Inside a drone's hub, the battery leads run from a circuit board to an outlet in the floor, and outside people pull on their plugs. We need a holder that takes that pull before it reaches the solder joints.

It stands on a 2 mm floor plate, over a 3.4 mm hole; an M3 x 8 screw comes up from below. The roof is 40 mm above the floor. Measured from the floor and from the hole's axis, two leads of 6.5 mm pass at a height of 33.5 mm, 6.5 mm to each side. Two of 3.2 mm pass at 22.5 mm, also 6.5 mm to each side. All have soft rubber insulation, and run straight and nearly parallel. They are already soldered when they are put in, so they cannot be threaded. One to a drone, 200 a year.

Since the leads cannot be threaded, the seats open sideways and the leads snap in. The jaws are at least 2.5 mm thick and only about 4 mm long, too stiff to spring, so it is the soft insulation that gives. Acetal is smooth enough for the leads to slide in, does not conduct, and takes a thread. At 200 a year the clip is milled from plate, 6 mm thick, and needs no mould.

The seats are smaller than the leads, 6 mm for the 6.5 mm pair and 2.9 mm for the 3.2 mm pair, so they grip the insulation. The mouths are narrower still, 5 and 2 mm, which keeps the leads in. How much pull the grip holds has to be tested, and so has whether the 3.2 mm leads, squeezed by 1.2 mm, pass their mouths unhurt.

The body is 21 mm wide at the seats and narrows to 9 mm at the foot. It is 40 mm high and reaches the roof. The M3 thread in the foot is 7 mm deep, and the screw uses 6 mm of it.

The foot alone cannot be trusted with the pull. It is only 6 mm long in the direction of the leads, with the screw in the middle, and the large leads pull 33.5 mm above the floor. Without a hold at the top, a tug of 100 N puts 100 x 33.5 / 3 = 1,120 N on the thread in the plastic; the clip tips, and the pull goes on to the solder joints. So the clip is screwed to the roof as well: a second M3 thread, 7 mm deep, in the middle of its top takes an M3 x 8 screw through the 2 mm roof. Of the 100 N, the roof then takes 100 x 33.5 / 40 = 84 N and the floor 16 N, both sideways, and the clip stays upright. The thread in the top leaves 2 mm of plastic to each of the large seats. The roof's designer is asked for a 3.4 mm hole, straight above the one in the floor.

The model, in CadQuery:

```python
"""Main clip."""

import cadquery as cq

PITCH = {2.5: 0.45, 3: 0.5, 4: 0.7, 5: 0.8}
HUB_FLOOR = 488
HUB_GAP = 40  # room between the plates
MAIN_CLIP_T = 6
MAIN_Z = 521.5
SPARE_Z = 510.5
CLIP_Y = 6.5


def tapped(z, way, d, depth):
    """Blind tapped holes, with the tap drill's run-out."""
    plane = cq.Workplane("XY", origin=(0, 0, z))
    thread = plane.circle(d / 2).extrude(way * depth)
    drill = plane.circle((d - PITCH[d]) / 2).extrude(way * (depth + 2 * PITCH[d]))
    return thread.union(drill)


MAIN_CLIP_HALF, MAIN_CLIP_FOOT, MAIN_CLIP_TOP = 10.5, 4.5, HUB_GAP
MAIN_CLIP_SEATS = [(MAIN_Z - HUB_FLOOR, 6, 5), (SPARE_Z - HUB_FLOOR, 2.9, 2)]  # z, seat, mouth


def make_main_clip():  # the battery and payload leads snap in, and it takes the pull on their plugs
    half = [(MAIN_CLIP_FOOT, 0), (MAIN_CLIP_HALF, MAIN_CLIP_SEATS[1][0] - 4), (MAIN_CLIP_HALF, MAIN_CLIP_TOP)]
    clip = (
        cq.Workplane("YZ")
        .polyline([*half, *((-y, z) for y, z in reversed(half))])
        .close()
        .extrude(MAIN_CLIP_T / 2, both=True)
    )
    clip = clip.edges("|X").filter(lambda e: 1 < e.Center().z < MAIN_CLIP_TOP - 1).fillet(3)
    clip = clip.edges("|X and >Z").fillet(1)

    for z, seat, mouth in MAIN_CLIP_SEATS:
        seats = (
            cq.Workplane("YZ")
            .pushPoints([(s * CLIP_Y, z) for s in (1, -1)])
            .circle(seat / 2)
            .extrude(MAIN_CLIP_T, both=True)
        )
        mouths = (
            cq.Workplane("YZ")
            .pushPoints([(s * (CLIP_Y + 20) / 2, z) for s in (1, -1)])
            .rect(20 - CLIP_Y, mouth)
            .extrude(MAIN_CLIP_T, both=True)
        )
        clip = clip.cut(seats).cut(mouths)

    clip = clip.cut(tapped(0, 1, 3, 7))
    clip = clip.cut(tapped(MAIN_CLIP_TOP, -1, 3, 7))  # the roof's screw keeps the clip from tipping
    return clip


result = make_main_clip()
```
